The end of a carriage needs closing. Heights are from the module's base, widths from its centreline.

The carriage end is 64 wide, from height 16 to 41, with a groove 26 wide in its top, down to 40, and a tunnel 31 wide up to height 34. A beam with its top at 29 runs through it, at most 28.8 mm wide there, and above that a belt 12 wide with its back at 31.8. Felt wipers sit in pockets out to ±23, heights 18 to 26, and must be kept in.

Threads are M3, at ±25, height 31, and ±17, height 36. At the centre, height 36, the 5.5 mm head of a belt-tensioning screw pushes outwards with about 50 N; its 2.5 mm key comes from outside. Rubber stops strike the outer face at ±13, height 34, so it must be flush. 1,200 a year.

The cover straddles the beam, closes the felt pockets and bears the tensioning screw. All of that fits in one flat plate, so it is laser cut from 3 mm 5052 and countersunk for flush M3 heads.

Its opening is 31 mm wide, at least 1.1 mm clear of the beam each side, and rises to 32.5, about 0.7 mm over the belt. Above it a bridge 7.5 mm high runs to height 40.

The screw head presses on the middle of that bridge, round a 4 mm hole that passes the key but not the head. Between the screws at ±17, 50 N x 34/4 = 425 N mm acts on 3.5 mm of width beside the hole. With the hole's chamfered mouth that is roughly 90 MPa, about half of what the sheet bears before it yields.

The legs' lower corners have 2 mm radii, the upper ones 1 mm.

The part in FreeCAD (millimetres):

```python
"""Carriage cover, drawn lying flat: x is the width, y the height from the module's base, and z = 0 lies against the carriage."""

import FreeCAD as App
import Part
from FreeCAD import Vector

CLEAR = {3: 3.4, 4: 4.5}
SINK_D = 6.72  # head of ISO 10642 M3
COVER_T = 3
CAR_W = 64
CAR_Z0 = 16
TUNNEL_W = 31
CAR_GROOVE_Z = 40
JACK_Z = 36
JACK_HOLE_D = 4
JACK_MOUTH_D = 5.2
CAR_COVER_HOLES = [(-25, 31), (25, 31), (-17, 36), (17, 36)]
CAR_COVER_GAP_Z, CAR_COVER_TOE_R, COVER_R = 32.5, 2, 1


def countersunk_hole(x, y, hole_d, sink_d):
    """A through hole with a 90 degree countersink in the top face."""
    depth = (sink_d - hole_d) / 2
    hole = Part.makeCylinder(hole_d / 2, COVER_T + 2, Vector(x, y, -1))
    sink = Part.makeCone(hole_d / 2, sink_d / 2, depth, Vector(x, y, COVER_T - depth))
    return [hole, sink]


def upright_edges(shape, y_min, y_max):
    return [e for e in shape.Edges
            if e.BoundBox.ZLength > COVER_T / 2 and y_min - 0.01 < e.CenterOfMass.y < y_max + 0.01]


cover = Part.makeBox(CAR_W, CAR_GROOVE_Z - CAR_Z0, COVER_T, Vector(-CAR_W / 2, CAR_Z0, 0))
tunnel = Part.makeBox(TUNNEL_W, CAR_COVER_GAP_Z - CAR_Z0 + 1, COVER_T + 2, Vector(-TUNNEL_W / 2, CAR_Z0 - 1, -1))
cover = cover.cut(tunnel)
cover = cover.makeFillet(COVER_R, upright_edges(cover, CAR_COVER_GAP_Z, CAR_GROOVE_Z))
cover = cover.makeFillet(CAR_COVER_TOE_R, upright_edges(cover, CAR_Z0, CAR_Z0))

cutters = []
for y, z in CAR_COVER_HOLES:
    cutters += countersunk_hole(y, z, CLEAR[3], SINK_D)
cutters += countersunk_hole(0, JACK_Z, JACK_HOLE_D, JACK_MOUTH_D)
for cutter in cutters:
    cover = cover.cut(cutter)

result = cover
Part.show(result)
```
